This is the rotating top of a direct-drive drone motor: it carries the magnets and drives the propeller.

Datum: the shaft's axis, with z = 0 at the top of the bearing shims you rest on. The 6 mm shaft is pressed in; its 8 mm head lands at z = 6.5, where the propeller also seats, held by two M3 screws 23 mm apart. A steel ring of 79.8 mm bore, 83 mm outside, hangs from you with its top at z = -0.5. Its magnets begin at z = -3.5. Ring and magnets weigh 70 g. The fixed coils reach z = -1, out to 36 mm radius. A plastic cap seats at z = 2.5 on two M2.5 screws at 28 mm radius, square to the propeller screws.

Peak torque is 0.9 N m, thrust 29.5 N, speed 2,700 rpm. Magnets and stator are only 0.4 mm apart. Cooling air must pass up through you, with some rain. Make 600 a year.

With a 0.4 mm air gap, run-out decides how this is made. The ring's seat and the shaft's hole are turned in one chucking, so they share an axis. 6061 aluminium keeps the spinning mass low and takes threads.

A skirt of 79.76 mm diameter enters the steel ring for 2.8 mm, up to a shoulder, and ends 0.2 mm above the magnets. Its bore is 77.4 mm, clear of the coils.

The plate is 2.5 mm thick. Six windows between 17 and 37 mm radius let the air through and leave six spokes 6.5 mm wide. At 0.9 N m each carries about 4 N at its outer end, which bends it to some 5 MPa, so the spokes are sized for stiffness and for the cap's screws, which sit on two of them.

The 30 mm hub rises to 6.5 mm. That gives the propeller a flat seat and its M3 screws full depth of thread.

The part in CadQuery (millimetres):

```python
"""Motor bell."""

import cadquery as cq

BEARING_BORE = 6
STATOR_D = 75
AIR_GAP = 0.4
MAGNET_T = 2
RING_BORE = STATOR_D + 2 * (AIR_GAP + MAGNET_T)
RING_Z = 20.5
RING_H = 13
BELL_D, BELL_Z, BELL_T, BELL_SKIRT, BELL_BORE, BELL_HUB_D, BELL_HUB_H = 82, 34, 2.5, 3.3, 77.4, 30, 6.5
BELL_SPOKES, BELL_SPOKE_W, BELL_WINDOW = 6, 6.5, (17, 37)
CAP_SCREW_R = 28
PROP_SCREW_R = 11.5


def turned(steps):
    """A round body from its (diameter, place along the axis) corners."""
    return (
        cq.Workplane("XZ")
        .polyline([(d / 2, at) for d, at in steps])
        .close()
        .revolve(360, (0, 0, 0), (0, 1, 0))
    )


def bell_windows():
    windows = cq.Workplane("XY").circle(BELL_WINDOW[1]).circle(BELL_WINDOW[0]).extrude(BELL_T)
    spoke = cq.Workplane("XY").box(BELL_D, BELL_SPOKE_W, 4 * BELL_T)
    for i in range(BELL_SPOKES // 2):
        windows = windows.cut(spoke.rotate((0, 0, 0), (0, 0, 1), i * 360 / BELL_SPOKES))
    return windows.edges("|Z").fillet(3.5).rotate((0, 0, 0), (0, 0, 1), 90)


BELL_SHOULDER = RING_Z + RING_H - BELL_Z
BELL_RIM = [(RING_BORE - 0.7, -BELL_SKIRT), (RING_BORE - 0.04, 0.5 - BELL_SKIRT), (RING_BORE - 0.04, BELL_SHOULDER), (BELL_D, BELL_SHOULDER), (BELL_D, BELL_T)]
BELL_HUB = [(BELL_HUB_D - 0.8, BELL_HUB_H), (BELL_HUB_D, BELL_HUB_H - 0.4), (BELL_HUB_D, BELL_T)]

blank = turned(BELL_RIM + BELL_HUB[::-1] + [(BEARING_BORE, BELL_HUB_H), (BEARING_BORE, 0), (BELL_BORE, 0), (BELL_BORE, -BELL_SKIRT)])
top = cq.Workplane("XY", origin=(0, 0, BELL_HUB_H))
bell = (
    blank.cut(bell_windows())
    .copyWorkplane(top)
    .polarArray(PROP_SCREW_R, 0, 360, 2)
    .hole(3)
    .copyWorkplane(top)
    .polarArray(CAP_SCREW_R, 90, 360, 2)
    .hole(2.5)
)

result = bell
```
